Please design the mains-side winding of a 40 kVA three-phase isolation transformer: one per limb, 900 a year. Each carries 33.3 A at 400 V, 50 Hz. Loads reach K-factor 20 and the air 45 °C.

Measure from the limb's axis at mid-height, x along the core. The winding sits on a glass barrier tube, 196 × 200 mm outside (x × y), corner radius 43.5 mm, 320 mm tall. Inside it, the output winding has 67 turns over z = ±140 mm and must give 231 V at no load. Keep 6.3 mm creepage to the tube's ends, where insulating rings hold the winding endwise.

Coil axes are 240 mm apart; leave 5.5 mm of air between their outer glass bands, 1 mm thick.

Leads leave at top and bottom, at x = −12 mm in front. A short circuit presses the winding outward at an estimated 0.42 MPa.

The voltage ratio sets the turns: 67 × 400 / 231 = 116. I chose enamelled copper strip, 6.7 × 4.5 mm, wound directly on the barrier. It carries 33.3 / (6.7 × 4.5) = 1.10 A/mm², kept low because harmonics add heat.

Three layers take 3 × 4.5 = 13.5 mm of the 16 mm build; enamel and slack take the rest. An odd number of layers also brings start and finish out at opposite ends, where the leads are wanted.

The winding is 280 mm high, the same as the output winding and level with it. The short-circuit force then acts mainly outward, where the glass band backs the copper, with little push endwise. That height also leaves 20 mm of barrier beyond the copper at each end, over three times the creepage asked.

The bore follows the barrier's 43.5 mm corners. Outside, the winding measures 228 × 232 mm, which leaves 10 mm between banded coils.

CAD program (OpenSCAD, mm):

```openscad
// Primary winding. Here z = 0 is its lower end, 140 mm below the limb's mid-height.

$fn = 180;

LIMB = 110;
STACK = 114;
WINDING_H = 280;
WEDGE_T = 2;
FORMER_T = 3;
BUILD = 16;
DUCT = 20;
BARRIER_T = 2;
SECONDARY_AT = WEDGE_T + FORMER_T;  // each layer's distance from the limb
DUCT_AT = SECONDARY_AT + BUILD;
PRIMARY_AT = DUCT_AT + DUCT + BARRIER_T;

module rounded_rectangle(length, width, corner) {
    offset(r = corner)
        square([length - 2 * corner, width - 2 * corner], center = true);
}

// A band of even width round an opening of length x width.
module frame(length, width, band, thickness, corner) {
    linear_extrude(height = thickness)
        difference() {
            rounded_rectangle(length + 2 * band, width + 2 * band, corner + band);
            rounded_rectangle(length, width, corner);
        }
}

distance = PRIMARY_AT;
thickness = BUILD;
height = WINDING_H;

frame(LIMB + 2 * distance, STACK + 2 * distance, thickness, height, distance + 0.5);
```
